A mobile glass lifter needs at least 370 kg of counterweight at its rear, in six equal slabs, 720 a year. Three lie side by side against each chassis web, within 185 mm. Two M20 bolts, level and 298 mm apart, clamp each stack. From the front bolt's axis, the bay wall's rear face is 267 mm ahead at 256 mm down, and leans back 11.7° as it rises. Underneath, the chassis rises to 260 mm below the bolts. From 60 mm behind the front bolt rearward, nothing may hang lower than 120 mm, because the steered drive turns there. The limits are 105 mm up and 350 mm to the rear. The slabs stand in the weather.

Weight per euro decides here, so the slab is plain S235 plate, flame-cut, drilled and tapped, then painted against the weather. Three slabs of 60 mm fill 180 mm of the width.

The outline follows the space. The front edge leans with the bay wall, about 4 mm clear of it. A toe reaches 256 mm below the bolts ahead of the drive, and the underside then rises to 103 mm below them through a 150 mm radius. The face is about 145,000 mm², so one slab weighs 145,000 × 60 × 7.85 × 10⁻⁶ = 68 kg and six weigh 410 kg. The two holes are 22 mm for the M20 bolts, so that three thick slabs still line up. At 68 kg each slab has to be placed with a hoist. Its bolt holes give the hoist no safe hold: they are blocked from behind as soon as it lies against the web or the next slab. So the top edge has an M12 tapped hole for a lifting eye, 25 mm deep, in the middle of the thickness and 20 mm behind the front bolt, which is over the centre of gravity. An M12 eye bolt carries 340 kg in a straight lift. It stands about 50 mm above the edge, over the 105 mm limit, so it comes out once the stack is bolted, and a plastic plug keeps rain out of the thread.

CAD program (build123d, mm):

```python
"""Ballast slab. x runs to the rear from the front axle, y up from the ground; the front bolt is at (1540, 468)."""

from build123d import *

CLEAR = {3: 3.2, 4: 4.5, 6: 6.6, 8: 9, 10: 11, 12: 13.5, 16: 17.5, 20: 22}
TAIL_X = 1885
ARCH_Z = 365
BALLAST_T = 60
BALLAST_TOP = 565
BALLAST = [(1277, 212, 8), (1450, 212, 30), (1585, ARCH_Z, 150), (TAIL_X, ARCH_Z, 8), (TAIL_X, BALLAST_TOP, 8), (1351, BALLAST_TOP, 8)]
BALLAST_BOLTS = [(1540, 468), (1838, 468)]
HOIST_X, HOIST_TAP = BALLAST_BOLTS[0][0] + 20, 25  # M12 for a lifting eye, over the centre of gravity; depth of its thread
UP = (0, 0, 1)


def outline(points):
    with BuildSketch() as sketch:
        Polygon(*[p[:2] for p in points], align=None)
        for x, y, *radius in points:
            if radius:
                fillet(sketch.vertices().sort_by_distance((x, y, 0))[0], radius[0])
    return sketch.sketch


with BuildPart() as slab:
    extrude(outline(BALLAST), BALLAST_T, UP)
    with Locations(*BALLAST_BOLTS):
        Hole(CLEAR[20] / 2)
    with Locations(Plane((HOIST_X, BALLAST_TOP, BALLAST_T / 2), z_dir=(0, 1, 0))):
        Hole(12 / 2, HOIST_TAP)
        Hole(10.2 / 2, HOIST_TAP + 6)  # the drill goes deeper than the tap

result = slab.part
```
